The plug closes the water tank of a window robot, which hangs at any angle, so it must not drip. Users pull it with wet fingers at every refill.

Datum: the centre of the fill neck's top, z up along the bore.
- Neck: 27.5 mm across. Its top slopes at 10° and stands 3.2 mm above the deck around it, parallel to it.
- Bore: vertical, 13 mm at its lower end and widening slightly upward; it ends at z −5.2.
- A level window, 17 mm wide, runs from the neck down the slope to 35 mm from the axis. Leave most of it in sight.

The tank draws in a little air as it empties, and that air has to come through the plug. The water head is under 1 kPa. Clean tap water, 0 to 40 °C. It should stand out as the place to fill. We will order 50,000 a year.

Sealing by squeeze alone suits a plug that is pulled out daily, so it is one piece of soft silicone, compression moulded and coloured turquoise to be seen.

The stem is a tube with a wall of 2.2 mm under the cap and 2.0 mm at the lead-in, about 0.35 mm a side larger than the bore. It gives way inward and presses all round. Its end tapers as a lead-in and reaches 1 mm past the bore.

The bore is vertical but the neck's top slopes, so the 28 mm cap lies on the slant while the stem stays upright. The mould parts on that slant too.

A pull tab, 1.1 mm thick and narrowing from 21 mm wide at the cap to 15 mm at its end, reaches 21 mm from the axis along the level window. It hangs over the lower deck, so a finger gets under it, and about 14 mm of window stays in view. A small point stands opposite.

A dimple in the cap thins the middle to 1.6 mm, where a breather slit is cut afterwards.

The part in build123d (millimetres):

```python
"""Fill plug. The origin lies on the bore's axis at the deck's surface, 3.25 mm below the centre of the neck's top; z is up along the bore."""

import functools
import math
from build123d import *

CROWN_Z, CROWN_FALL, CROWN_RUN, CREASE_Y, SCOOP_CURVE = 84.8, 20.5, 132, 36, 0.012
DECK_ROWS = [(0, 1.5, 0.99), (20, 1.6, 0.92), (40, 1.7, 0.77), (60, 2.0, 0.58), (80, 2.5, 0.37), (100, 3.0, 0.18), (120, 3.6, 0.07), (140, 4.4, 0.03)]
PLUG_AT, PLUG_D, PLUG_T, PLUG_LIFT, FILL_BORE = (-65.5, -24), 28, 2.2, 3.2, 13
WINDOW_ANGLE = 213
UP = (Align.CENTER, Align.CENTER, Align.MIN)


def turned(points, mode=Mode.ADD):
    """An outline of (radius, z), revolved about z."""
    with BuildSketch(Plane.XZ) as s:
        Polygon(*points, align=None)
    revolve(s.sketch, Axis.Z, mode=mode)


def deck_section(x, camber, scoop, depth=0.0):
    """Crown height, crease y, and the slope and curvature of the scoop."""
    return CROWN_Z - CROWN_FALL * (x / CROWN_RUN) ** 2 - depth, CREASE_Y - 0.45 * depth, scoop + 2 * camber / CREASE_Y, scoop * SCOOP_CURVE - camber / CREASE_Y ** 2


def deck_z(x, y):
    a, b = next((a, b) for a, b in zip(DECK_ROWS, DECK_ROWS[1:]) if abs(x) <= b[0])
    row = [u + (v - u) * (abs(x) - a[0]) / (b[0] - a[0]) for u, v in zip(a, b)]
    crown, crease, fall, curve = deck_section(*row)
    out = abs(y) - crease
    return crown - row[1] * (y / crease) ** 2 if out < 0 else crown - row[1] - fall * out + curve * out ** 2


def on_deck(x, y, lift=0.0):
    """The plane that touches the deck at x, y, moved out by lift."""
    normal = (deck_z(x - 0.5, y) - deck_z(x + 0.5, y), deck_z(x, y - 0.5) - deck_z(x, y + 0.5), 1)
    return Plane((x, y, deck_z(x, y)), x_dir=(1, 0, -normal[0]), z_dir=normal).offset(lift)


def plug_face(lift=0.0):
    """The fill neck's top, about the plug's own origin, x toward the pull tab."""
    seat = on_deck(*PLUG_AT, PLUG_LIFT + lift)
    way = Vector(math.cos(math.radians(WINDOW_ANGLE)), math.sin(math.radians(WINDOW_ANGLE)))
    return Plane(seat.origin - Vector(*PLUG_AT, deck_z(*PLUG_AT)), x_dir=way - seat.z_dir * way.dot(seat.z_dir), z_dir=seat.z_dir)


@functools.cache
def make_fill_plug():
    r, bore_r = PLUG_D / 2, FILL_BORE / 2
    with BuildPart() as stem:  # drawn 0.35 a side over the bore that it seals
        turned([(bore_r - 1.8, 6), (bore_r + 0.47, 6), (bore_r + 0.38, -1.5), (bore_r - 0.5, -3), (bore_r - 1.6, -3)])
        split(bisect_by=plug_face(0.5), keep=Keep.BOTTOM)
    with BuildPart() as p:
        with BuildSketch(plug_face()):
            Circle(r)
        extrude(amount=PLUG_T)
        fillet(p.faces().sort_by(Axis.Z)[-1].edges(), 1)
        with BuildSketch(plug_face(0.1)) as tabs:
            Polygon((r - 5, -10.5), (r + 7, -7.6), (r + 7, 7.6), (r - 5, 10.5), align=None)
            fillet(tabs.vertices().group_by(Axis.X)[-1], 4)
            Polygon((3 - r, 5), (3 - r, -5), (-r - 6.5, 0), align=None)
            fillet(tabs.vertices().sort_by(Axis.X)[0], 1.9)
        extrude(amount=1.1)
        add(stem.part)
        with Locations(plug_face(PLUG_T - 0.6)):
            Cone(0.7, 1.5, 0.7, align=UP, mode=Mode.SUBTRACT)  # dimple of the breather; its knife slit is left out
    return p.part


result = make_fill_plug()
```
